Two sloping braces hold a camera mast upright, and their length is set when the mast is plumbed. This part joins the brace's tube to a rod end, at each end of each brace.

- Tube: steel, 28 mm outside, 24 mm inside. It ends 40 mm from the centre of the rod end's eye.
- Rod end: M10 male thread, right-hand, from 19 to 48 mm behind the eye's centre. A 5 mm lock nut sits on it.
- Load: 400 N, pull or push, along the brace.
- The joint with the tube is permanent, and the brace is painted afterwards. No water should stand on a ledge.
- Needed: 160 a year.

The part has to centre a thread in a tube and close its end. A stepped plug does both, turned from S235 bright bar, which welds to the tube.

The collar has the tube's own 28 mm and is 8 mm long. It butts against the tube's end, so the weld runs round a flush joint and no ledge holds water. The spigot behind it is 23.6 mm in diameter and 14 mm long; with 0.2 mm of gap all round it slides in and keeps the thread in line.

M10 is tapped right through, 22 mm. The collar's face lies 32 mm from the eye, so 16 mm of the rod end's thread is engaged at the nominal length. Screwed out by 6 mm, it still holds on 10 mm, a full diameter. The nut locks against the face.

On the thread's 58 mm² the 400 N makes 7 MPa. The fits set the sizes here, not the load.

The part in build123d (millimetres):

```python
"""Brace end. The collar's outer face, 32 mm from the centre of the rod end's eye, lies on z = 0; z runs into the tube."""

from collections import namedtuple
from build123d import *

Z = Vector(0, 0, 1)
UP = (Align.CENTER, Align.CENTER, Align.MIN)
COARSE = {3: 0.5, 4: 0.7, 5: 0.8, 6: 1, 8: 1.25, 10: 1.5, 12: 1.75, 14: 2}
Turned = namedtuple("Turned", "start outside inside edge cone", defaults=((), 0.5, None))  # outside, inside: (diameter, length) along z; cone: at the upper end
BRACE_D = 28
BRACE_WALL = 2
BRACE_COLLAR = 8
Jig = namedtuple("Jig", "at along d depth kind pitch", defaults=("drill", None))  # kind: drill, blind, ream, tap or blind tap


def aim(at, along, across=None):
    """A place whose z axis points along."""
    return Location(Plane(origin=at, x_dir=across, z_dir=along))


def pierce(spots, along, d, depth):
    with Locations(*[aim(at, along) for at in spots]):
        Cylinder(d / 2, depth, align=UP, mode=Mode.SUBTRACT)


def drill(holes):
    """The holes that are drilled, reamed or tapped in a jig. A blind thread has three pitches of core hole under it."""
    for hole in holes:
        pierce([hole.at], hole.along, hole.d, hole.depth)
        if hole.kind == "blind tap":
            pitch = hole.pitch or COARSE[hole.d]
            pierce([hole.at], hole.along, hole.d - pitch, hole.depth + 3 * pitch)


def contour(start, steps, edge, side):
    """Corners (r, z) of a stepped outside (side 1) or bore (side -1); its ends and proud shoulders are chamfered."""
    points, z = [], start
    for k, (d, length) in enumerate(steps):
        r = d / 2
        proud = [not 0 <= j < len(steps) or (side * (d - steps[j][0]) > 5 * edge) for j in (k - 1, k + 1)]
        points += [(r - side * edge, z), (r, z + edge)] if proud[0] else [(r, z)]
        z += length
        points += [(r, z - edge), (r - side * edge, z)] if proud[1] else [(r, z)]
    return points


def spin(shape):
    """Revolves a Turned shape about z."""
    outside = contour(shape.start, shape.outside, shape.edge, 1)
    if shape.cone:
        r, top = outside[-2][0], outside[-1][1]
        outside[-2:] = [(r, top - shape.cone[1]), (r - shape.cone[0], top)]
    inside = contour(shape.start, shape.inside, shape.edge, -1) if shape.inside else [(0, outside[0][1]), (0, outside[-1][1])]
    with BuildSketch(Plane.XZ) as section:
        Polygon(*outside, *inside[::-1], align=None)
    revolve(section.sketch, Axis.Z)


BRACE_END = Turned(0, [(BRACE_D, BRACE_COLLAR), (BRACE_D - 2 * BRACE_WALL - 0.4, 14)])
BRACE_END_HOLES = [Jig((0, 0, 0), Z, 10, BRACE_COLLAR + 14, "tap")]

with BuildPart() as plug:
    spin(BRACE_END)
    drill(BRACE_END_HOLES)

result = plug.part
```
